We need the large gear that turns each rotor of a toy quadcopter, 400,000 a year.

Datum: the rotor shaft's axis, with z = 0 at the lower face of its lower bush, and z up.

- The shaft's foot hangs to z −4.1. It is 1.3 mm across, knurled to 1.4 mm. The gear goes on from below, once the shaft is in its bushes, and must leave 0.25 mm under the bush without a gauge.
- The pinion is nylon: 9 teeth, module 0.3, 20°, shifted out by 0.35. It stands 9.75 mm away and spans z −4.2 to −0.2.
- On the front corners a bracket stands 9.3 mm from the axis. On the rear ones a 2 mm axle crosses 6 mm from the axis in plan, with its top at z −5.3.

The gear runs at 5,200 rpm and passes 8 mN m at most, in room air. It spins with the rotor, so every tenth of a gram counts.

Centres of 9.75 mm at module 0.3 leave 56 teeth beside the pinion's 9, a ratio of 6.2. The teeth are shifted in by 0.35 to match the pinion. Their tips reach 8.6 mm, which clears the bracket by 0.7 mm.

At 8 mN m a tooth carries 8 / 8.4 = 0.95 N, so a moulded acetal gear 2.4 mm wide is ample. Acetal also runs well against the nylon pinion and the bronze bush.

To save mass, the middle is a 0.8 mm web with four 4 mm holes, inside a rim about 0.7 mm thick under the teeth.

The hub's bore is blind, 1.25 mm across, with 0.8 mm of plastic under the shaft. Pressed until the shaft bottoms, the hub's top stands 0.25 mm under the bush. Injection is through a pin gate on the hub's closed end, so no nib stands on the face that meets the bush.

The model, in CadQuery:

```python
"""Main gear. Here z = 0 is the lower face of its teeth, 3.6 mm under the lower face of the lower bush.
SHAFT_Z, CARRIER_Z and MAIN_GEAR_Z are heights in the toy of the shaft's foot, that face of the bush and this z = 0."""

import math
import cadquery as cq

DRAFT = 1
MODULE, SHIFT, BACKLASH = 0.3, 0.35, 0.04
MAIN_TEETH = 56
GEAR_W = 2.4
GEAR_WEB = 0.8
GEAR_HUB_D = 3.6
PRESS = 0.05
SHAFT_Z = 27.7
SHAFT_FOOT_D = 1.3
END_PLAY = 0.25
CARRIER_Z = 31.8
MAIN_GEAR_Z = 28.2


def teeth(count):
    """The outline of an involute spur gear with a tooth on +x. Wheels are shifted in."""
    shift, pressure, pitch = -SHIFT, math.radians(20), MODULE * count / 2
    base, root, tip = pitch * math.cos(pressure), pitch + MODULE * (shift - 1.2), pitch + MODULE * (shift + 1)

    def involute(a):
        return math.tan(a) - a

    def at(r, k, side):
        half = (MODULE * (math.pi / 2 + 2 * shift * math.tan(pressure)) - BACKLASH) / (2 * pitch)
        half += involute(pressure) - involute(math.acos(base / r))
        angle = 2 * math.pi * k / count + side * half
        return r * math.cos(angle), r * math.sin(angle)

    middle = (root + tip) / 2
    outline = cq.Workplane("XY").moveTo(*at(root, 0, -1))
    for k in range(count):
        if k:
            outline = outline.lineTo(*at(root, k, -1))
        outline = (
            outline.threePointArc(at(middle, k, -1), at(tip, k, -1))
            .lineTo(*at(tip, k, 1))
            .threePointArc(at(middle, k, 1), at(root, k, 1))
        )
    return outline.close()


rim = MODULE * MAIN_TEETH / 2 - 1.2
hub_top = CARRIER_Z - END_PLAY - MAIN_GEAR_Z
hub_foot = SHAFT_Z - GEAR_WEB - MAIN_GEAR_Z
shaft_foot = SHAFT_Z - MAIN_GEAR_Z

pocket = cq.Workplane("XY", origin=(0, 0, GEAR_WEB)).circle(rim).extrude(GEAR_W - GEAR_WEB, taper=-DRAFT)
upper_hub = cq.Workplane("XY").circle(GEAR_HUB_D / 2).extrude(hub_top)
lower_hub = cq.Workplane("XY").circle(GEAR_HUB_D / 2 - 0.3).extrude(hub_foot)

result = (
    teeth(MAIN_TEETH)
    .extrude(GEAR_W)
    .cut(pocket)
    .faces(">Z")
    .workplane(origin=(0, 0, 0))
    .polarArray(4.5, 0, 360, 4)
    .hole(4)
    .union(upper_hub)
    .union(lower_hub)
    .faces(">Z")
    .workplane(origin=(0, 0, 0))
    .hole(SHAFT_FOOT_D - PRESS, hub_top - shaft_foot)
    .faces(">Z")
    .edges(cq.selectors.RadiusNthSelector(0))
    .chamfer(0.2)
)
```
